- Guards a servo's lead where it leaves the case, and keeps tugs off the solder joints inside.
- Datum: the lead's centre at the outer face of the end wall, x outward.
- Lead: three PVC-covered wires side by side, 1.2 mm each, 3.6 mm wide.
- Wall: about 1.06 mm thick, with a notch 5.4 × 3.0 mm and corners of 0.5 mm. The notch is open at the bottom until the base closes it, so the part slides in from below.
- Inside room: floor 2.5 mm below the lead's centre, circuit board 3.2 mm above, a screw post 3.75 mm to each side.
- Outside it may reach x 6, short of the outer end of the mounting lug, which juts from the wall 15 mm above the lead.
- Constant vibration, −10 to 45 °C, no sealing needed.
- 50,000 a year.

A separate sleeve would slip along the lead, so this one is moulded straight onto it. TPU welds to the PVC and stays flexible.

The neck is 5.6 × 3.2 mm, 0.2 mm over the notch each way, so it is squeezed once the base closes and does not buzz. At 1.1 mm long it just spans the wall. Behind it a flange of 7.2 × 4.8 mm, 0.9 mm thick, bears on the inside of the wall and takes the pull on the lead. Half its height is 2.4 mm, which just clears the floor at 2.5 mm, and half its width is 3.6 mm, which just clears the screw posts at 3.75 mm.

Outside, the body tapers from 7.0 × 4.4 to 5.6 × 2.8 mm over 4.2 mm. Its wide end covers the edge of the notch, and the thinner end lets the lead bend gradually. The mould parts through the middle of the lead, which lies in it as an insert, and is fed through the flange.

CAD program (FreeCAD, mm):

```python
"""Lead grommet. Along x, with its shoulder at x = 0. It is moulded onto the lead, and its flange lies behind the wall."""

import math

import FreeCAD as App
import Part
from FreeCAD import Vector

LEAD_D = 1.2
PORT_W, PORT_H, PORT_R = 5.4, 3.0, 0.5  # a notch that is open to the base
GROMMET_L, GROMMET_W, GROMMET_H, GROMMET_TIP_W, GROMMET_TIP_H, GROMMET_R = 4.2, 7.0, 4.4, 5.6, 2.8, 1.0
NECK_L, FLANGE, FLANGE_T, SQUEEZE = 1.1, 0.9, 0.9, 0.2  # its neck is that much over the port


def line(a, b):
    return Part.LineSegment(a, b).toShape()


def arc(a, b, c):
    return Part.Arc(a, b, c).toShape()


def rounded_rectangle(x, width, height, radius):
    """A wire across x, centred on the axis."""
    y, z = width / 2, height / 2
    iy, iz = y - radius, z - radius
    my, mz = iy + radius * math.sqrt(0.5), iz + radius * math.sqrt(0.5)
    return Part.Wire([
        line(Vector(x, -iy, -z), Vector(x, iy, -z)),
        arc(Vector(x, iy, -z), Vector(x, my, -mz), Vector(x, y, -iz)),
        line(Vector(x, y, -iz), Vector(x, y, iz)),
        arc(Vector(x, y, iz), Vector(x, my, mz), Vector(x, iy, z)),
        line(Vector(x, iy, z), Vector(x, -iy, z)),
        arc(Vector(x, -iy, z), Vector(x, -my, mz), Vector(x, -y, iz)),
        line(Vector(x, -y, iz), Vector(x, -y, -iz)),
        arc(Vector(x, -y, -iz), Vector(x, -my, -mz), Vector(x, -iy, -z)),
    ])


def lead_section(x):
    """The flat lead of three wires, across x."""
    r = LEAD_D / 2
    t = LEAD_D / 4  # half the web between the wires
    a = math.sqrt(r**2 - t**2)
    d = LEAD_D
    return Part.Face(Part.Wire([
        arc(Vector(x, d - a, -t), Vector(x, d + r, 0), Vector(x, d - a, t)),
        line(Vector(x, d - a, t), Vector(x, a, t)),
        arc(Vector(x, a, t), Vector(x, 0, r), Vector(x, -a, t)),
        line(Vector(x, -a, t), Vector(x, a - d, t)),
        arc(Vector(x, a - d, t), Vector(x, -d - r, 0), Vector(x, a - d, -t)),
        line(Vector(x, a - d, -t), Vector(x, -a, -t)),
        arc(Vector(x, -a, -t), Vector(x, 0, -r), Vector(x, a, -t)),
        line(Vector(x, a, -t), Vector(x, d - a, -t)),
    ]))


body = Part.makeLoft([
    rounded_rectangle(0, GROMMET_W, GROMMET_H, GROMMET_R + 0.4),
    rounded_rectangle(GROMMET_L, GROMMET_TIP_W, GROMMET_TIP_H, GROMMET_R),
], True)
body = body.makeFillet(0.4, [e for e in body.Edges if e.CenterOfMass.x > GROMMET_L - 0.01])

neck = Part.Face(
    rounded_rectangle(0, PORT_W + SQUEEZE, PORT_H + SQUEEZE, PORT_R + SQUEEZE / 2)
).extrude(Vector(-NECK_L, 0, 0))
flange = Part.Face(
    rounded_rectangle(-NECK_L, PORT_W + 2 * FLANGE, PORT_H + 2 * FLANGE, GROMMET_R)
).extrude(Vector(-FLANGE_T, 0, 0))
lead = lead_section(-GROMMET_L).extrude(Vector(2 * GROMMET_L, 0, 0))

result = body.fuse(neck).fuse(flange).cut(lead)
Part.show(result)
```
